- The middle section of a three-part telescoping hand lever on a powered orthosis.
- Distances run along the lever from its pivot.
- Above: a tube of 16.05 mm bore that ends at 368 mm. A collar on its end reaches to 380 mm. The collar's M4 set screw, at 373.5 mm, enters through this part's near wall and bears on its far wall.
- Below: a tube 12.7 mm across slides inside, its upper end at 402 mm. A collar of 15.975 mm bore is bonded over the last 11 mm of this part.
- The upper joint must let the user set the length at least 10 mm each way.
- Load: 100 N at the grip, up to 564 mm out, in the plane of the set screw.
- Held and adjusted by hand, indoors; 2 a year.

Both neighbours are round tubes, so stock drawn tube of 15.875 x 1.5 mm fits between them. It has about 0.18 mm of play in the upper tube and as much round the lower one.

It is 147 mm long, from 300 to 447 mm. That puts 68 mm inside the upper tube, or 56 when pulled out, and takes in 45 mm of the lower one.

Three 4.2 mm holes, 12 mm apart, let the set screw through and give 12 mm each way. A screw through a hole can't slip as a clamp on a smooth tube might.

The holes lie in the plane of bending, so I check the first one outside the collar with the lever at its longest. There 100 N × 178.5 mm on about 169 mm³ makes 106 MPa, well below 6061-T6's yield of 240. The tube is sawn to length and drilled in a jig.

CAD program (FreeCAD, mm):

```python
"""Middle lever tube. z = 0 is its upper end, 300 mm from the lever's pivot; z runs toward the grip."""

import FreeCAD as App
import Part
from FreeCAD import Vector

LEAD_IN = 0.5
PIN_HOLE_M4 = 4.2
FORE = Vector(1, 0, 0)
LEVER_L = 540
ROD_SEAT = -14
LEVER_TUBES = {"Upper": (19.05, ROD_SEAT, 368), "Middle": (15.875, 300, 447), "Lower": (12.7, 402, LEVER_L + 5)}  # across, from, to
LEVER_WALL = 1.5
LEVER_STEP = 12
COLLARS = {"Upper": (32, 16, 12, "Middle"), "Middle": (24, 11, 9, "Lower")}  # across, length on its tube and beyond, the tube it holds


def collar_screw_z(which):
    return COLLARS[which][2] / 2 - LEAD_IN


def lever_tube_holes(which):
    """A row of three for the set screw of the collar that holds this tube."""
    d, start, _ = LEVER_TUBES[which]
    middles = [LEVER_TUBES[holder][2] + collar_screw_z(holder) - start for holder, (*_, held) in COLLARS.items() if held == which]
    return [
        Part.makeCylinder(PIN_HOLE_M4 / 2, LEVER_WALL + 2, Vector(-d / 2 - 1, 0, z + k * LEVER_STEP), FORE)
        for z in middles
        for k in (-1, 0, 1)
    ]


which = "Middle"

d, start, end = LEVER_TUBES[which]
tube = Part.makeCylinder(d / 2, end - start)
tube = tube.cut(Part.makeCylinder(d / 2 - LEVER_WALL, end - start))
for hole in lever_tube_holes(which):
    tube = tube.cut(hole)

result = tube
Part.show(result)
```
